This lid closes a small drone camera from behind and holds its electronics in place. With the pitch axis as datum, the front housing ends 4.5 mm behind it, in a rim 25.8 wide and 20.8 high with corners of 5.6 mm and walls of 1.2. A gyro board lies level with that rim, backed by the camera module's board and, at the screws, by two bosses of the front; both boards are 1 mm thick. The gyro board must be clamped hard, since it measures the camera's movement; its parts need about 2.3 mm behind it. Two countersunk 1.7 × 10 mm screws pass through at (6.8, 5.4) and (−6.8, −5.4) from the centre, into the front. The camera tilts from 20° up to 90° down, past two fixed ribs that stand 12.4 mm behind the axis and reach 6.2 mm above and below it. Dry weather; 50,000 a year.

The ribs decide the shape. I set the back 8.2 mm behind the axis, which leaves 2.5 mm inside for the gyro board's parts. With straight sides its edges would sweep √(8.2² + 10.4²) = 13.2 mm and strike the ribs. Sides that lean in by 22° bring that to 12.1 mm, which clears them by 0.3.

I mould it in ABS with walls of about 1.2 mm; the lean also frees it easily from the mould. Two bosses, 3.8 mm across, run from the back to the plane of the housing's rim. The screws go through them, and press the bosses onto the gyro board, so that it can't tremble on its own. For that, the lid's own rim and the feet of its tongues end 0.3 mm short of the bosses, 4.8 mm behind the axis. In one plane with the bosses, the rim would meet the housing first if the boards come out thin; it would take the screws' force and leave the gyro board loose by up to 0.3 mm, since the two boards vary by 0.1 mm each and the two mouldings by about 0.05 each. The price is an open seam round the lid, 0.3 mm wide and 0.6 at most, which dry weather allows. With the thickest boards the whole lid sits 0.3 mm further back; its edges then sweep √(8.5² + 8.9²) = 12.3 mm, which still clears the ribs, but only by 0.1. The screw heads are sunk flush.

Two small tongues, at top and bottom, reach 1.2 mm into the front housing with 0.1 mm of play. They line up the outlines in height before the screws go in; sideways they slide along the housing's flat walls, and the cones of the screw heads centre the lid.

The part in FreeCAD (millimetres):

```python
"""Camera back, drawn from the pitch axis: z points ahead, y up, and x to the left as seen from behind."""

import FreeCAD as App
import Part
from FreeCAD import Vector
from math import copysign, radians, tan

WALL = 1.2
DRAFT = 0.7
BOSS_D = 3.8
CLEAR_D = 1.9
SUNK_D, SUNK_H = 3.0, 0.85  # head of a countersunk screw
SIDES = (1, -1)
CAMERA_W = 25.8
CAMERA_H = 20.8
CAMERA_R = 5.6
CAMERA_SPLIT = 4.5
CAMERA_BACK = 8.2
RIM_GAP = 0.3  # from the housing's rim to the lid's, so that the bosses clamp the gyro board even if the boards are thin
CAMERA_SCREWS = [(s * 6.8, s * 5.4) for s in SIDES]


def rounded(outline, z, inset=0.0):
    """A wire at z around an outline (x0, x1, y0, y1, radius), moved in by inset."""
    x0, x1, y0, y1, radius = outline
    x0, x1, y0, y1 = x0 + inset, x1 - inset, y0 + inset, y1 - inset
    if not radius:
        return Part.makePolygon([Vector(x0, y0, z), Vector(x1, y0, z), Vector(x1, y1, z), Vector(x0, y1, z), Vector(x0, y0, z)])
    r, up = radius - inset, Vector(0, 0, 1)
    return Part.Wire([
        Part.makeLine(Vector(x0 + r, y0, z), Vector(x1 - r, y0, z)),
        Part.makeCircle(r, Vector(x1 - r, y0 + r, z), up, 270, 360),
        Part.makeLine(Vector(x1, y0 + r, z), Vector(x1, y1 - r, z)),
        Part.makeCircle(r, Vector(x1 - r, y1 - r, z), up, 0, 90),
        Part.makeLine(Vector(x1 - r, y1, z), Vector(x0 + r, y1, z)),
        Part.makeCircle(r, Vector(x0 + r, y1 - r, z), up, 90, 180),
        Part.makeLine(Vector(x0, y1 - r, z), Vector(x0, y0 + r, z)),
        Part.makeCircle(r, Vector(x0 + r, y0 + r, z), up, 180, 270),
    ])


def oblong(x0, x1, y0, y1, radius=0.0):
    (x0, x1), (y0, y1) = sorted((x0, x1)), sorted((y0, y1))
    return x0, x1, y0, y1, radius


def drafted(outline, z0, z1, inset=0.0, draft=DRAFT):
    """A prism on an outline at z0 that narrows toward z1."""
    far = inset + abs(z1 - z0) * tan(radians(draft))
    return Part.makeLoft([rounded(outline, z0, inset), rounded(outline, z1, far)], True, True)


def block(x0, x1, y0, y1, z0, z1):
    return Part.makeBox(abs(x1 - x0), abs(y1 - y0), abs(z1 - z0), Vector(min(x0, x1), min(y0, y1), min(z0, z1)))


def post(x, y, z0, z1, d, draft=DRAFT):
    """A round post, d across at z0, that narrows toward z1; a negative draft widens it."""
    height, foot, axis = abs(z1 - z0), Vector(x, y, z0), Vector(0, 0, copysign(1, z1 - z0))
    if not draft:
        return Part.makeCylinder(d / 2, height, foot, axis)
    return Part.makeCone(d / 2, d / 2 - height * tan(radians(draft)), height, foot, axis)


def hole(x, y, z0, z1, d):
    return post(x, y, z0, z1, d, 0)


def sunk(x, y, z0, z1):
    """The hole for a countersunk screw whose head is flush with z0."""
    cone = z0 + copysign(SUNK_H - 0.2, z1 - z0)
    return [hole(x, y, z0, z1, CLEAR_D), hole(x, y, z0, z0 + copysign(0.2, z1 - z0), SUNK_D + 0.1), post(x, y, z0 + copysign(0.2, z1 - z0), cone, SUNK_D, 45)]


camera_plan = oblong(-CAMERA_W / 2, CAMERA_W / 2, -CAMERA_H / 2, CAMERA_H / 2, CAMERA_R)
rim, back = -CAMERA_SPLIT, -CAMERA_BACK

cover = drafted(camera_plan, rim, back, draft=22)
cover = cover.cut(drafted(camera_plan, rim, back + WALL, 1.3, 22))
cover = cover.cut(block(-CAMERA_W, CAMERA_W, -CAMERA_H, CAMERA_H, rim - RIM_GAP, rim + 1))  # cuts the lid's rim back, but not the bosses
for x, y in CAMERA_SCREWS:
    cover = cover.fuse(post(x, y, rim, back + 0.5, BOSS_D, -DRAFT))
    for tool in sunk(x, y, back, rim):
        cover = cover.cut(tool)
for s in SIDES:  # tongues that line it up in height
    tongue = drafted(oblong(-0.7, 0.7, s * 7.8, s * 10), back + 0.5, rim - RIM_GAP)
    cover = cover.fuse(tongue.common(drafted(camera_plan, rim, back, 0.6, 22)))
    cover = cover.fuse(block(-0.6, 0.6, s * 7.9, s * (CAMERA_H / 2 - WALL - 0.1), rim - RIM_GAP - 0.1, rim + 1.2))

result = cover.removeSplitter()
Part.show(result)
```
